Two of these, put in from either end, make the roller that carries a pool robot's brush mat. All lengths are from the roller's middle.

The shaft is a hexagon, 10 mm across flats, out to 94.5 mm; there it steps down to 8 mm and runs in a bush whose face is at 94.8 mm. The mat reaches 89 mm to each side. It is soft, with a bore of 31.7 mm radius in the middle and 32.4 mm at its ends, and is 34.5 mm in radius outside. It is open along one seam. Inside the seam its edges form a dovetail, 9.2 mm wide at a radius of 32 mm, 6 mm deep, which spreads by 25 degrees a side over its first 3.5 mm and then narrows again. That is its size in the middle; it tapers evenly to 7.3 mm wide and 5.1 mm deep at the mat's ends. Owners must be able to unhook it with the roller in place.

A jammed brush can put 4.4 N·m on one core. It runs under water and must not hold air. 40,000 a year.

A thin drum on a web needs the least plastic. The drum is about 2 to 3 mm thick and grows from 31.95 to 32.75 mm in radius, so the mat is stretched by about 0.3 mm all along. A flange of 35.5 mm radius stops the mat's end.

The drum is slotted along its length, spreading inward by 25 degrees a side. At a radius of 32 mm the slot is 9.4 mm wide at the core's inner end and narrows to 7.5 mm at the flange, as the mat's dovetail does. The mat's two edges hook in there and come out again without moving the roller.

The web stands 60 mm out and carries a hexagon socket 18 mm long. At 4.4 N·m its flanks see about 15 MPa, which PP bears. A sleeve runs on to 94.5 mm and places the core 0.3 mm from the bush. Four 14 mm holes in the web flood and drain the drum.

The slot runs out at the core's inner end, so injection moulding forms it along the axis, without slides.

The part in CadQuery (millimetres):

```python
"""Brush core. One half of the roller, from its middle outward; the mat is stretched over it"""

import math
import cadquery as cq

SHUT_OFF = 3.2
HEX = 10
HEX_END = 94.5
BRUSH_L = 178
MAT_R = 34.5
CORE_R = 32
CORE_WEB, FLOOD_HOLES, FLOOD_D, FLOOD_R = 60, 4, 14, 21  # the roller floods and drains through its webs
HOOK_SLOT = 9.4
HOOK_LEAN = 25
HOOK_DRAFT = 0.55
WALL = 2.5


def slope(angle):
    return math.tan(math.radians(angle))


def turned(points):
    """A body of revolution about z, from (radius, height) points."""
    return cq.Workplane("XZ").polyline(points).close().revolve(360, (0, 0, 0), (0, 1, 0))


def along_seam(outline, *heights):
    """A loft along the mat's seam, which lies on -x; outline(drawn) gives the points (radius, across) of one side, drawn in by the draft at that height."""
    sections = [[(-x, y, z) for x, y in outline(abs(z) * slope(HOOK_DRAFT))] for z in heights]
    wires = [
        cq.Wire.makePolygon([cq.Vector(*p) for p in side + [(x, -y, z) for x, y, z in side[::-1]]], close=True)
        for side in sections
    ]
    return cq.Workplane(obj=cq.Solid.makeLoft(wires, True))


def dovetail(r, less):
    """The point of the slot's flank at that radius."""
    return r, HOOK_SLOT / 2 + (CORE_R - r) * slope(HOOK_LEAN) - less


def core_mouth(z):
    """Radius inside the drum, outward of its web; it widens by the lean of the steel that shuts through the slot."""
    return CORE_R - 2.8 + (z - CORE_WEB - WALL) * slope(SHUT_OFF), z


def slot(d):
    return [dovetail(MAT_R, 1.1 * d), dovetail(CORE_R - 6.5, 1.1 * d)]


end = BRUSH_L / 2 + 0.2
core = turned([
    (CORE_R - 1.9, 0.2), (CORE_R - 0.05, 0.2), (CORE_R + 0.75, end), (MAT_R + 1, end), (MAT_R + 1, end + 2),
    core_mouth(end + 2), core_mouth(CORE_WEB + WALL),
    (8.3, CORE_WEB + 2.5), (8, HEX_END), (6.3, HEX_END), (6, CORE_WEB + 8), (0, CORE_WEB + 8),
    (0, CORE_WEB - 10), (7.8, CORE_WEB - 10), (8, CORE_WEB), (CORE_R - 2.45, CORE_WEB),
])

across_corners = 1 / math.cos(math.radians(30))
hex_socket = (
    cq.Workplane("XY", origin=(0, 0, CORE_WEB - 10))
    .polygon(6, (HEX + 0.1) * across_corners)
    .workplane(offset=18)
    .polygon(6, (HEX + 0.1 + 2 * 18 * slope(0.5)) * across_corners)
    .loft()
)
flood_holes = (
    cq.Workplane("XY", origin=(0, 0, CORE_WEB))
    .polarArray(FLOOD_R, 45, 360, FLOOD_HOLES)
    .circle(FLOOD_D / 2)
    .extrude(WALL)
)

result = core.cut(hex_socket).cut(along_seam(slot, 0, end)).cut(flood_holes)
```
